Air drawn from a floor cleaner's waste tank reaches the blower below it through this upright part. With the blower's top face as z 0, its inlet is a hole 40 mm across through a 6 mm thick wall, with the fan's chamber below; rubber seals for a 32 mm outside diameter sit at z 2.5 to 11.5 and, in the tank's floor, at z 62.5 to 71.5, and a float valve with a 20 mm deep socket for the same diameter pushes on at the top and must seat at z 277. The part passes 20 L/s under up to 12 kPa of suction, stands in dirty water with cleaning agents and carries the light float valve; one goes into each of 1,500 machines a year.

Both seals and the float's socket take a plain 32 mm outside diameter, so a straight length of PVC pipe suits them. It needs only sawing and one cemented ring, and PVC stands up to dirty water and cleaning agents.

The length is 279 mm. The top ends at z 277, where the float valve seats, and the foot at z −2, just inside the blower's inlet. It ends 4 mm above the fan's chamber, and a ring keeps it there. A plain pipe would be held only by the seals' grip, and passes freely through the 40 mm inlet: a push on the float valve, or the 10 N with which 12 kPa draws on its 804 mm² when the float shuts, could drive it down into the fan. So a PVC ring, 32 mm inside, 50 mm outside and 5 mm high, is cemented round it with its lower face 13.5 mm above the foot, where it rests on the lower seal at z 11.5. A 38 mm ring would rest there too, but could follow the pipe through the inlet if the rubber gave way; one of 50 mm can't. The ring doesn't pass the seal in the tank's floor, so the pipe is pushed up through that seal from below.

The wall is 2 mm. Suction of 12 kPa is far from collapsing it, and the wall keeps the pipe stiff enough to carry the float. The 28 mm bore has 616 mm², so 20 L/s moves at about 32 m/s. That costs roughly 0.6 kPa of velocity pressure out of the 12 kPa available.

The model, in FreeCAD:

```python
"""Vacuum pipe. Its foot lies at z 0 here, which is z -2 from the blower's top face."""

import FreeCAD as App
import Part
from FreeCAD import Vector

PIPE_D = 32
PIPE_WALL = 2
VACUUM_PIPE = (214, 493)
STOP_D, STOP_H, STOP_Z = 50, 5, 13.5  # the cemented ring rests on the lower seal, and is too wide for the blower's 40 mm inlet
ends = VACUUM_PIPE
length = ends[1] - ends[0]

pipe = Part.makeCylinder(PIPE_D / 2, length)
stop = Part.makeCylinder(STOP_D / 2, STOP_H, Vector(0, 0, STOP_Z))
bore = Part.makeCylinder(PIPE_D / 2 - PIPE_WALL, length + 2, Vector(0, 0, -1))

result = pipe.fuse(stop).cut(bore).removeSplitter()
Part.show(result)
```
